Design the seal for a servo motor's signal cable, IP67 against coolant. Origin: the cap's centre on its metal seat, Y toward the motor's flange.

The cap is 24 x 18, with a 2.5 corner cut at +X -Y. At the opposite corner a snout, 10 wide, faces 135 degrees, its face centred at (-10, 7). A 0.8 skirt stands on the metal round a rebate 1.5 high. The 5.5 cable leaves through the snout with its axis 6.2 high, in a notch of 3.6 radius, open downward; 4.2 of depth is free. Screw sleeves, 3.5 across, stand at (-8.5, -5.4) and (8.5, 5.4).

Seven thin wires go down through a cast slot centred at (2.5, -2.5). It widens toward the seat by 1.2 degrees a side, from a nominal 13.8 x 6.3 at 11 deep; the metal itself ends 8.8 to 9.6 deep, at the round wall of the encoder's room. Their plug, 10.5 x 3.2, must pass, and the wires must not chafe on the metal. Quantity: 50,000 a year.

Three jobs fall at one place: sealing the cap, sealing the cable and guarding the wires. One NBR moulding does all three, with no joint for coolant to find and nothing extra to fit.

The plate is 2 mm thick, pressed to 1.5 in the rebate, and follows the cap's outline 0.1 inside the skirt. At the snout it rises into a grommet 4.2 deep. That is 0.25 larger in radius than the notch, so the closing cap squeezes it round the jacket.

Below the plate a sleeve reaches 10 mm down through the cast slot, 0.4 to 1.2 past the metal, and so covers its edges. It shares the slot's 1.2 degree taper, so it drops in easily and leaves its mould. With 0.8 mm walls its opening is still 12.2 x 4.7 at the narrow end, which passes the 10.5 x 3.2 plug. The two sleeve holes are 3.5 across.

CAD program (build123d, mm):

```python
"""Encoder gasket. Its lining keeps the wires off the metal."""

from math import cos, radians, sin, tan
from build123d import *

PAD_X = -2.5
CAP_WALL = 2
CAP_DRAFT = 2
CAP_R = 1.5
SKIRT_W = 0.8
GASKET_T = 2
GASKET_PLAY = 0.1
GROMMET_SQUEEZE = 0.25
LIMITER = (3.5, 2.7, 10)
ENCODER_CAP = (24, 18, 12.8)
ENCODER_CHAMFER = 2.5
ENCODER_SCREWS = [(-8.5, -5.4), (8.5, 5.4)]
SNOUT, SNOUT_ANGLE, SNOUT_W = (-10, 7), 135, 10
ENCODER_WAY, ENCODER_WAY_SIZE, WAY_DRAFT, LINING_T, LINING_H = (-PAD_X, -2.5), (13.8, 6.3), 1.2, 0.8, 10
ENCODER_CABLE_D = 5.5
ENCODER_ENTRY = dict(at=Pos(*SNOUT) * Rot(0, 0, SNOUT_ANGLE - 90), cable=ENCODER_CABLE_D, height=6.2, arch=3.6, wall=4.2, anchor=(10, 2.4),
                     roof=ENCODER_CAP[2] - CAP_WALL)


def polar(radius, angle):
    return radius * cos(radians(angle)), radius * sin(radians(angle))


def slope(length, angle):
    return length * tan(radians(angle))


def level(z):
    return Plane.XY.offset(z)


def encoder_cap_outline():
    w, l = ENCODER_CAP[0] / 2, ENCODER_CAP[1] / 2
    left, right = [(ENCODER_ENTRY["at"] * Pos(side * SNOUT_W / 2, 0)).position for side in (-1, 1)]
    way = Vector(*polar(1, SNOUT_ANGLE))
    with BuildSketch() as outline:
        Polygon((-w, -l), (w - ENCODER_CHAMFER, -l), (w, ENCODER_CHAMFER - l), (w, l), (right.X - way.X / way.Y * (right.Y - l), l),
                (right.X, right.Y), (left.X, left.Y), (-w, left.Y - way.Y / way.X * (left.X + w)), align=None)
        fillet([v for v in outline.vertices() if v.Y < 0 or v.X > 0], CAP_R)
        fillet([v for v in outline.vertices() if min((Vector(v) - c).length for c in (left, right)) < 0.01], 1.1)
    return outline.sketch


def inside_of(outline, width):
    with BuildSketch() as smaller:
        add(outline)
        offset(amount=-width, kind=Kind.INTERSECTION)
    return smaller.sketch


def entry_plane(entry):
    """On the cap's face, with Z along the cable and outward."""
    return Plane(entry["at"] * Pos(0, 0, entry["height"]) * Rot(-90, 0, 0))


def arch(entry, depth, squeeze=0):
    """The cable's notch in the wall, open toward the motor."""
    radius, height = entry["arch"] + squeeze, entry["height"]
    (x, y), foot = polar(radius, CAP_DRAFT), radius / cos(radians(CAP_DRAFT)) + slope(height, CAP_DRAFT)
    with BuildPart() as notch:
        with BuildSketch(Plane(entry["at"] * Rot(90, 0, 0))):
            Polygon((-foot, 0), (foot, 0), (x, height + y), (-x, height + y), align=None)
            with Locations((0, height)):
                Circle(radius)
        extrude(amount=depth)
    return notch.part


def gasket_blank(outline, entry, screws):
    """Gasket and grommet in one piece, so that no joint lies between the two seals. It is threaded on as the harness is made."""
    with BuildPart() as gasket:
        add(arch(entry, entry["wall"], GROMMET_SQUEEZE))
        extrude(outline, entry["roof"], taper=CAP_DRAFT, mode=Mode.INTERSECT)
        extrude(inside_of(outline, SKIRT_W + GASKET_PLAY), GASKET_T)
        with Locations([(x, y, GASKET_T) for x, y in screws]):
            Hole(LIMITER[0] / 2)
        with Locations(entry_plane(entry)):
            Hole(entry["cable"] / 2)
    return gasket.part


def lining(inset, length):
    with BuildPart() as tube:
        with BuildSketch(level(-LINING_H)):
            with Locations(ENCODER_WAY):
                SlotOverall(*[size - 2 * inset for size in ENCODER_WAY_SIZE])
        extrude(amount=length, taper=-WAY_DRAFT)
    return tube.part


with BuildPart() as gasket:
    add([gasket_blank(encoder_cap_outline(), ENCODER_ENTRY, ENCODER_SCREWS), lining(0, LINING_H)])
    add(lining(LINING_T, LINING_H + GASKET_T), mode=Mode.SUBTRACT)

result = gasket.part
```
